This is the fixed foot of a six-axis robot arm in a coffee kiosk, 150 a year. It holds the first joint's drive unit, which goes in from above.

Datum: the underside, on the joint's plumb axis. Four M8 screws on a 132 mm circle hold it down. The drive's flange, 95 mm across and 12 thick, seats at z 167 and is held by twelve M3 screws on 84 mm. Below it a 78 mm body must be centred; the rest is slimmer and reaches down to z 77, with plugs and cables under it. The next link turns from z 190 up.

A cable socket with an M16 x 1.5 thread and a 20 mm collar faces the rear at z 45, midway between two foot screws.

A hard stop gives 180 N m of tipping and 56 N m of twist. Spilled coffee may reach the foot.

It is a can with a flange, hollow right through, and A356 cast in sand round one core gives that for the price of a pattern. Only both ends and the holes are machined.

The barrel is 106 mm outside with a 7 mm wall. Tipping stresses it with 180,000 / 50,600 = 3.6 MPa, so the wall is there for the casting and the threads, and has strength to spare.

At the top a 96 mm recess takes the drive's flange, and a 78 mm bore under it centres the body over about 16 mm. The rim ends at z 189, 1 mm under the turning link.

The foot is 152 mm across and about 14 thick. Its screw seats are spot-faced to 12 mm, because the cast top slopes. Each screw sees about 180 / (2 x 0.093) = 970 N, little for M8. The socket's M16 x 1.5 thread is cut through the plain wall, well under the drive. On the bare round wall the socket's collar would touch only above and below and stand 1 mm off at the sides, where coffee could get in. So the hole has a flat spot face, 22 mm across and 1.2 mm deep, which leaves 5.8 mm of wall for the thread. The collar seats on it all round, with a bead of sealant under it against the coffee.

The model, in CadQuery:

```python
"""Base. The origin lies on the joint's axis, 173 above the underside, which is z = -173 here; -x faces the rear."""

import math
import cadquery as cq

HEAVY = 8
TUBE = 40
CASTOR_H = 100
BASE_Z = CASTOR_H + HEAVY
FLOOR_Z = BASE_Z + TUBE
WALL_PORTS = {"arm": (86, 726)}  # cable ways
PEDESTAL_L = 509
BASE_H = 300
UNIT_RISE, UNIT_THICK = 19, 8
UNIT_WALL = 2
UNIT_GRIP = 12
OUTER, WALL, BODY, RECESS = 106, 7, 74, 96
BOLTS, BOLT_CIRCLE, BOLT = 12, 84, 3
SEAT_RING = 14
RIM = 16
OUTPUT = 17
CORE_STOCK = 2  # a side, in the cored bores
FOOT_D_ARM, FOOT_T, FOOT_BOLTS = 152, 14, 132
SHOULDER_NECK = 110
BASE_SEAT = BASE_H - SHOULDER_NECK - OUTPUT
SOCKET_THREAD = (16, 1.5)
SOCKET_IN = 9
SOCKET_FACE = (22, 1.2)  # diameter and depth of the spot face under the socket's collar, which is set in sealant
PEDESTAL_PLATE = 12
ARM_FOOT_Z = FLOOR_Z + PEDESTAL_L + 2 * PEDESTAL_PLATE
PITCH = {3: 0.5}
CLEARANCE = {8: 9}


def turn(profile, origin=(0, 0, 0)):
    """A round piece revolved from its half section: (radius, z)."""
    return cq.Workplane("XZ", origin=origin).polyline(profile).close().revolve(360, (0, 0, 0), (0, 1, 0))


def tap(d, depth, origin):
    """A blind thread, with the tap drill three pitches deeper."""
    core, floor = (d - PITCH[d]) / 2, depth + 3 * PITCH[d]
    tip = -floor - core / math.tan(math.radians(59))
    return turn([(0, 0), (d / 2, 0), (d / 2, -depth), (core, -depth), (core, -floor), (0, tip)], origin)


r, foot, low = OUTER / 2, FOOT_D_ARM / 2, -BASE_SEAT
seat = OUTPUT - UNIT_RISE + UNIT_THICK - UNIT_GRIP  # the cartridge's seat in its casting
bore, recess = BODY / 2 + UNIT_WALL, RECESS / 2

# the casting's skin
base = (
    turn([(0, low), (foot, low), (foot - 0.5, low + FOOT_T - 1.5), (r, low + FOOT_T + 2.5), (r, RIM), (0, RIM)])
    .edges("%CIRCLE")
    .edges(cq.selectors.RadiusNthSelector(0))
    .edges("<Z")
    .fillet(5)
)

# the cored room of the joint's barrel, with the machined bore and recess above it
room = r - WALL
corner = seat + bore - CORE_STOCK - room - SEAT_RING
reach = 3 * math.tan(math.radians(22.5))
slant = reach * math.sqrt(0.5)
cavity = (
    cq.Workplane("XZ")
    .moveTo(0, low)
    .lineTo(room, low)
    .lineTo(room, corner - reach)
    .tangentArcPoint((room - slant, corner + slant), relative=False)
    .lineTo(bore, corner + room - bore)
    .lineTo(bore, seat - 0.5)
    .lineTo(bore + 0.5, seat)
    .lineTo(recess, seat)
    .lineTo(recess, RIM - 0.5)
    .lineTo(recess + 0.5, RIM)
    .lineTo(0, RIM)
    .close()
    .revolve(360, (0, 0, 0), (0, 1, 0))
)
base = base.cut(cavity)

# threads in the seat
thread = tap(BOLT, 2 * BOLT + 1.2, (BOLT_CIRCLE / 2, 0, seat))
for k in range(BOLTS):
    base = base.cut(thread.rotate((0, 0, 0), (0, 0, 1), (180 + 360 * k) / BOLTS))

# foot holes with spot faces
base = (
    base.copyWorkplane(cq.Workplane("XY", origin=(0, 0, low + FOOT_T + 6)))
    .polarArray(FOOT_BOLTS / 2, 45, 360, 4)
    .cboreHole(CLEARANCE[8], 15, 8, FOOT_T + 6)
)

# the socket, on the collar's seat
socket = cq.Workplane("YZ", origin=(SOCKET_FACE[1] - r, 0, WALL_PORTS["arm"][1] - ARM_FOOT_Z - BASE_SEAT))
base = base.cut(socket.circle(SOCKET_FACE[0] / 2).extrude(-2))  # spot face, cut from outside the wall
base = base.cut(socket.circle(SOCKET_THREAD[0] / 2).extrude(SOCKET_IN))

result = base
```
